For transport our robot's column lies on a steel rest behind its back. Design the piece that ties the rest to the column, one on each side, 300 a year.

Datum is an M12 thread in the column's flat side wall. The column's back face lies 98 mm behind it. Against that back stands the rest's plate, 10 mm thick and 135 mm high, centred on the thread's height, with its ends flush with the column's sides. Your piece lies on the side wall and reaches the plate's end.

When the column lies down, the rest is pressed against it and your piece is idle. When it stands, the rest hangs there: 12 kg, its centre of mass 190 mm behind the thread. The rest must come off as one unit, with a hand tool. Indoor dust.

The load is small. The hanging rest tilts with 12 x 9.81 x 0.19 = 22 N m, and its plate bears on the column 67 mm below the screws, so each strap pulls with about 22 / 0.067 / 2 = 165 N. At the screw hole (44 - 13.5) x 8 = 244 mm² is left, under 1 MPa. Size therefore follows from handling and welding.

A flat strap of S235, 180 x 44 x 8 mm, is laser-cut and welded to the plate's end, so it stays with the rest. One M12 screw a side then frees the whole unit. The clearance hole of 13.5 mm takes up what welding pulls out of place.

There are two holes, 136 mm apart and symmetrical, though only one is used. The strap fits either way round and on either side, so the welder cannot turn it wrongly. He can still weld it too far forward or back, and the hole forgives only 0.75 mm each way. A welding jig must therefore hold the used hole 98 mm in front of the plate's column face, at half the plate's height.

The part in CadQuery (millimetres):

```python
"""Rest strap. The origin is the middle of its face on the column; the column's M12 thread lies at one of the holes, 68 mm from there along x."""

import cadquery as cq

CLEAR = {3: 3.4, 4: 4.5, 5: 5.5, 6: 6.6, 8: 9, 10: 11, 12: 13.5, 16: 17.5, 20: 22}  # ISO 273, medium
STRAP = (180, 44)
STRAP_T = 8
STRAP_HOLES = 136


def pair(d, x=0.0, y=0.0):
    return [(x - d / 2, y), (x + d / 2, y)]


def make_rest_strap():
    return (
        cq.Workplane("XY")
        .rect(*STRAP)
        .extrude(STRAP_T)
        .edges("|Z")
        .fillet(3)
        .faces(">Z")
        .workplane(origin=(0, 0, STRAP_T))
        .pushPoints(pair(STRAP_HOLES))
        .hole(CLEAR[12])
    )


result = make_rest_strap()
```
